Two cores sit end to end on a servo motor's shaft, and each carries one ring of magnets.

- Shaft: 20.05 mm diameter, with one straight groove 3 mm wide whose floor is 8.5 mm from the axis. Both cores are bonded on and must also be keyed by it.
- Magnets: six per core, 25 mm long, each an arc of 52° with an inner radius of 15.03 mm, bonded on and evenly spaced.
- The second ring of magnets must stand 10° round from the first, to smooth the torque.
- The core carries the magnets' flux.
- Peak torque is 2.7 N m per core, at up to 4,000 rpm.
- Both cores should be the same part.
- 6,000 a year.

One shape has to give two angles. I put the key tab 5° from a magnet spacer. Turned end for end, the same core puts its magnets 5° to the other side, which makes the 10° between rings.

The section is the same along its length, and 6,000 a year suit a press, so I sinter it from steel. That also conducts the flux.

The body is 30 mm across and 25.4 mm long, which leaves 0.2 mm beyond each end of a magnet. Six nibs, 1.8 mm wide and 0.8 mm high, stand in the 2.1 mm gaps between magnets and space them while the adhesive sets.

The bore is 20.1 mm, giving 0.05 mm for the bond. Peak torque loads that bond with only 270 N over about 1,500 mm², or 0.18 MPa. The 2.8 mm tab sets the angle and backs it up. Small chamfers at both mouths help the core onto the shaft.

CAD program (build123d, mm):

```python
"""Rotor core. Six nibs space the magnets. A tab keys it to the shaft, half the skew from a nib, so a core turned over is skewed."""

from build123d import *

EDGE = 0.3  # broken edge
ROTOR_FIT = 0.05
SLOTS = 18
SLOT_ANGLE = 360 / SLOTS
POLES = 6
SKEW = SLOT_ANGLE / 2
CORE_D = 30
CORE_BORE = 20
MAGNET_L = 25
MAGNET_PLAY, CORE_PLAY, PUNCH_LAND = 0.2, 0.05, 0.2  # at each end of a magnet; in the core's bonded bore
CORE_L = MAGNET_L + 2 * MAGNET_PLAY
NIB_W, NIB_H = 1.8, 0.8
TAB_W = 2.8
TAB_H = 1.2
DOWN = (Align.CENTER, Align.CENTER, Align.MAX)


def on_front(z, places):
    """Locations on a face that looks toward the shaft end."""
    return [Location((x, y, z), (180, 0, 0)) for x, y in places]


def on_back(z, places):
    return [Location((x, y, z)) for x, y in places]


CORE_SEAT_D = CORE_BORE + ROTOR_FIT + CORE_PLAY


def core_outline():
    with BuildSketch() as sketch:
        Circle(CORE_D / 2)
        with PolarLocations(CORE_D / 2, POLES, SKEW / 2):
            RectangleRounded(2 * NIB_H, NIB_W, EDGE)
    return sketch.sketch


def core_opening():
    with BuildSketch() as sketch:
        Circle(CORE_SEAT_D / 2)
        with Locations((CORE_BORE / 2, 0)):
            RectangleRounded(2 * TAB_H, TAB_W, EDGE, mode=Mode.SUBTRACT)
    return sketch.sketch


r = CORE_SEAT_D / 2 + PUNCH_LAND
with BuildPart() as core:
    with BuildSketch():
        add(core_outline())
        add(core_opening(), mode=Mode.SUBTRACT)
    extrude(amount=CORE_L)
    with Locations(on_front(0, [(0, 0)]) + on_back(CORE_L, [(0, 0)])):
        Cone(r, r + EDGE, EDGE, align=DOWN, mode=Mode.SUBTRACT)

result = core.part
```
